Inside the end fitting of a drone's arm, a three-pole receptacle for the motor leads has to be held on the axis. The fitting has a 34 mm bore, open toward the craft, that ends in a shoulder with a 25.4 mm hole. The receptacle's body is 22 x 8.2 mm and 8 mm long, with corner radii of 3.9 mm at one end and 1.7 mm at the other. Its front face is level with the shoulder. A hand plugs and unplugs the motor with about 30 N, and rain may reach the place. Yearly need: 1,200.

Live contacts pass through this part in a metal fitting, so it should insulate and not swell much when damp. Phenolic laminate does both, and a plain disc can be routed from 2 mm sheet without a mould.

The disc is 33.7 mm across, which leaves 0.15 mm for glue all round, and rests on the shoulder. Unplugging therefore presses it against metal. Plugging in pushes it the other way, onto the bond: 30 N over a rim of 212 mm² is only 0.14 MPa.

The window is 22.15 x 8.35 mm and follows the receptacle's uneven corners, so the receptacle can be glued in one way round only. Its straight body has nothing to rest on, so the glue in the window holds it both ways: 30 N over 112 mm² is 0.27 MPa, the higher of the two bond stresses but still low.

CAD program (FreeCAD, mm):

```python
"""Bulkhead. Bonded against the shoulder in the bore of the arm's end fitting, the fork. It holds the motor's receptacle."""

import FreeCAD as App
import Part
from FreeCAD import Vector

GLUE = 0.15  # bond line at the rim; the window has half of it on each side
FORK_ROOM = 34
BULKHEAD_T = 2
MR60_W = 22
MR60_H = 8.2
KEYED = (0.21, 0.48)  # corner radii at the two ends of a plug, as shares of its height


def keyed(width, height, depth):
    """A plug's outline: round at one end, nearly square at the other, so that it goes in one way only."""
    plug = Part.makeBox(width, height, depth, Vector(-width / 2, -height / 2, 0))
    for side, share in ((1, KEYED[1]), (-1, KEYED[0])):
        corners = [
            e for e in plug.Edges
            if abs(e.CenterOfMass.z - depth / 2) < 1e-4 and e.CenterOfMass.x * side > 0
        ]
        plug = plug.makeFillet(share * height, corners)
    return plug


bulkhead = Part.makeCylinder(FORK_ROOM / 2 - GLUE, BULKHEAD_T)
bulkhead = bulkhead.cut(keyed(MR60_W + GLUE, MR60_H + GLUE, BULKHEAD_T))

result = bulkhead
Part.show(result)
```
